- Closes the rear of a robot's connector box and carries its three cable sockets.
- Box rim: 190 by 185 mm outside, corner radius 8 mm. Eight M5 threads: four at the corners of 172 by 167 mm about the centre, and four midway between them.
- A 1 mm rubber gasket lies on the rim. The box is held at least 50 Pa above the booth and must not leak.
- Sockets: side by side at 50 mm, the middle one on the centre. Each needs an opening of 35 by 86 mm and four M4 screws at 32 by 103 mm. Their flanges are 4 mm thick.
- Three 24 mm cables hang from the plugs. Solvent mist outside.
- 60 a year.

Leakage matters more than strength here, so the plate has to press its gasket evenly. It is 8 mm thick and uses all eight threads, which leaves at most 86 mm between screws. The three openings take much of its middle and leave strips only 15 mm wide between them, another reason for a thick plate.

The plate is also thick enough to be tapped for the M4 socket screws, so no nuts are needed inside the box. These twelve threads run right through, and air would leak out along dry screws, so they go in with thread sealant.

Aluminium 6061-T6 is light, taps well and takes paint. The outline and openings are laser-cut, then the holes are drilled and tapped. The outline follows the box, corners included, so no edge stands proud.

The model, in build123d:

```python
"""Connector plate."""

import math
from collections import namedtuple
from types import SimpleNamespace as Sizes
from build123d import *

PITCH = {3: 0.5, 4: 0.7, 5: 0.8, 6: 1, 8: 1.25, 10: 1.5, 12: 1.75, 16: 1.5, 20: 1.5}  # M16 and M20 are fine threads
CLEAR = {3: 3.4, 4: 4.5, 5: 5.5, 6: 6.6, 8: 9, 10: 11, 12: 13}
SEAT = {3: 6, 4: 8, 5: 10, 6: 11, 8: 15, 10: 18, 12: 25}
box = Sizes(w=190, h=185, length=100, corner=8, wall=6, floor=8, room_corner=25, boss=4, z=152, window=(110, 56), window_y=25, screws=(136, 132), plate_t=8, rib=7,
            inlet=(35, 70), earth=(-25, 70), exhaust=(60, -38))
socket = Sizes(pitch=50, w=43, flange=113, body=93.5, h=29, hood=76, holes=(32, 103), opening=(35, 86), gland_z=84)  # size 16B heavy-duty connector


def closed(spans):
    """The face inside spans, which are points, chamfers (two points) or arcs (three), joined by lines."""
    edges = []
    for span, after in zip(spans, spans[1:] + spans[:1]):
        if len(span) == 3:
            edges.append(Edge.make_three_point_arc(*span))
        elif len(span) == 2:
            edges.append(Edge.make_line(*span))
        if (after[0] - span[-1]).length > 1e-6:
            edges.append(Edge.make_line(span[-1], after[0]))
    face = Face(Wire(edges))
    return face if face.normal_at().Z > 0 else -face


def outline(corners):
    """A face through corners (x, y) or (x, y, size): a positive size rounds the corner, a negative one chamfers it."""
    spans = []
    for before, corner, after in zip(corners[-1:] + corners[:-1], corners, corners[1:] + corners[:1]):
        p, size = Vector(corner[:2]), corner[2] if len(corner) > 2 else 0
        u, v = (Vector(before[:2]) - p).normalized(), (Vector(after[:2]) - p).normalized()
        half = math.radians(u.get_angle(v)) / 2
        if size > 0:
            reach = size / math.tan(half)
            spans.append([p + u * reach, p + (u + v).normalized() * (size / math.sin(half) - size), p + v * reach])
        else:
            spans.append([p - u * size, p - v * size] if size else [p])
    return closed(spans)


def oblong(w, h, r=0, x=0, y=0):
    return outline([(x + i * w / 2, y + j * h / 2, r) for i, j in ((-1, -1), (1, -1), (1, 1), (-1, 1))])


UP = Rot(0, 0, 0)
HANGING = (Align.CENTER, Align.CENTER, Align.MAX)


def facing(way, points):
    return [Pos(*p) * way for p in points]


def corners(w, h, z, way=UP, x=0, y=0):
    return facing(way, [(x + i * w / 2, y + j * h / 2, z) for i, j in ((-1, -1), (1, -1), (1, 1), (-1, 1))])


Holes = namedtuple("Holes", "kind places d depth through seat seat_depth", defaults=(False, 0, 0))


def tapped(places, m, depth, through=False):
    return Holes("tap", places, m, depth, through)


def cleared(places, m, depth, seat_depth=0):
    return Holes("drill", places, CLEAR[m], depth, True, SEAT[m] * bool(seat_depth), seat_depth)


def pilot(h):
    """Diameter and depth of the drilled hole that a tap or reamer follows."""
    return (h.d - PITCH[h.d], h.depth + 2.5 * PITCH[h.d]) if h.kind == "tap" else (h.d - 0.2, h.depth + 0.5)


def cut_holes(holes):
    """Cuts a table of holes into the piece that is being built."""
    for h in holes.values():
        with Locations(*h.places):
            Cylinder(h.d / 2, h.depth, align=HANGING, mode=Mode.SUBTRACT)
            if h.kind in ("tap", "ream") and not h.through:
                Cylinder(pilot(h)[0] / 2, pilot(h)[1], align=HANGING, mode=Mode.SUBTRACT)
            if h.kind == "sink":
                with Locations((0, 0, 0.2)):
                    Cone(h.d / 2, h.seat / 2 + 0.2, (h.seat - h.d) / 2 + 0.2, align=HANGING, mode=Mode.SUBTRACT)
            elif h.seat:
                Cylinder(h.seat / 2, h.seat_depth, align=HANGING, mode=Mode.SUBTRACT)


socket.floor = socket.h - 12
box.seat = box.floor + box.boss


def plate_screws(z):
    """In the corners, and then in the middle of each side."""
    w, h = box.w - 18, box.h - 18
    return corners(w, h, z) + facing(UP, [(i * w / 2, j * h / 2, z) for i, j in ((0, -1), (1, 0), (0, 1), (-1, 0))])


socket_places = [Pos(k * socket.pitch, 0, box.plate_t) for k in (-1, 0, 1)]
CONNECTOR_PLATE_HOLES = {
    "screws": cleared(plate_screws(box.plate_t), 5, box.plate_t),
    "socket screws": tapped([s * p for s in socket_places for p in corners(*socket.holes, 0)], 4, box.plate_t, True),
}
face = oblong(box.w, box.h, box.corner)
t = box.plate_t
holes = CONNECTOR_PLATE_HOLES
windows = [oblong(*socket.opening, 3, x=p.position.X) for p in socket_places]

with BuildPart() as part:
    extrude(face, t)
    for window in windows:
        extrude(window, t, mode=Mode.SUBTRACT)
    cut_holes(holes or {})

result = part.part
```
